A machine tool's saddle slides by hand on a raised iron vee. Each flank of the vee needs a replaceable running surface, fixed to the saddle.

- Vee: 90 degrees included, 44 mm wide at its foot, 18 mm high, with a crest 8 mm wide.
- The saddle's flanks lie parallel to the vee's, 1.5 mm off. The saddle's underside is 4 mm above the vee's foot.
- Felt wipers close both ends; their inner faces are 408 mm apart.
- Oil enters above the crest at mid-length and runs along a relief there.
- Load: up to 9.5 kN downwards on the vee, shared by both flanks.
- Travel 250 mm, slow, with long rests; it must start without jerking.
- 400 a year.

Slow starts after long rests call for a material whose static friction is hardly above its sliding friction. That points to filled PTFE, cut from 1.5 mm strip to fill the gap and glued to the saddle.

The strip is 400 mm long, which leaves 4 mm to each felt. It is 18 mm wide: on the 45 degree flank it reaches from 5.1 to 17.9 mm above the foot, so it stays below the crest and clear of the saddle's lower edge.

Each flank takes 9,500 / (2 x cos 45°) = 6,700 N. Over about 6,600 mm² of running face that is 1.0 N/mm², a light load for this material.

Oil arrives only at the upper edge. Six slanting grooves, 4 mm wide, 0.7 mm deep and 60 mm apart, lead it down the face. They stop 3 mm short of the lower edge, so the oil does not simply run out.

The part in build123d (millimetres):

```python
"""Y vee liner. It runs on its face at z = 0."""

from build123d import *

CUT = Mode.SUBTRACT


def both(half, middle=0):
    return (middle - half, middle + half)


LINER_T = 1.5
VEE_LINER_W = 18
OIL_GROOVE_W = 4
OIL_GROOVE_DEPTH = 0.7
OIL_GROOVE_PITCH = 60
Y_LINER = 400
OIL_HOLE_D = 4
BASE = Location()


def block(xs, ys, zs, mode=Mode.ADD):
    with Locations((min(xs), min(ys), min(zs))):
        Box(abs(xs[1] - xs[0]), abs(ys[1] - ys[0]), abs(zs[1] - zs[0]), align=Align.MIN, mode=mode)


def rounds(d, span, places=(BASE,), mode=Mode.ADD):
    """A cylinder over the span along z of each place."""
    with Locations(*places), Locations((0, 0, sum(span) / 2)):
        Cylinder(d / 2, abs(span[1] - span[0]), mode=mode)


def bores(d, span, places=(BASE,)):
    rounds(d, span, places, CUT)


def feathers(length):
    """Short oil grooves that slant down a vee liner from its upper edge."""
    count = length // OIL_GROOVE_PITCH
    return [[(-VEE_LINER_W / 2, y - 10), (VEE_LINER_W / 2 - 5, y + 10)] for y in ((k - (count - 1) / 2) * OIL_GROOVE_PITCH for k in range(count))]


def groove_outline(lines):
    with BuildSketch() as outline:
        for points in lines:
            for start, end in zip(points, points[1:]):
                SlotCenterPoint((Vector(start) + Vector(end)) / 2, end, OIL_GROOVE_W)
    return outline.sketch


width = VEE_LINER_W
length = Y_LINER
grooves = feathers(Y_LINER)
oil_hole = False

with BuildPart() as liner:
    block(both(width / 2), both(length / 2), (0, LINER_T))
    if grooves:
        extrude(groove_outline(grooves), OIL_GROOVE_DEPTH, mode=CUT)
    if oil_hole:
        bores(OIL_HOLE_D + 1, (0, LINER_T))

result = liner.part
```
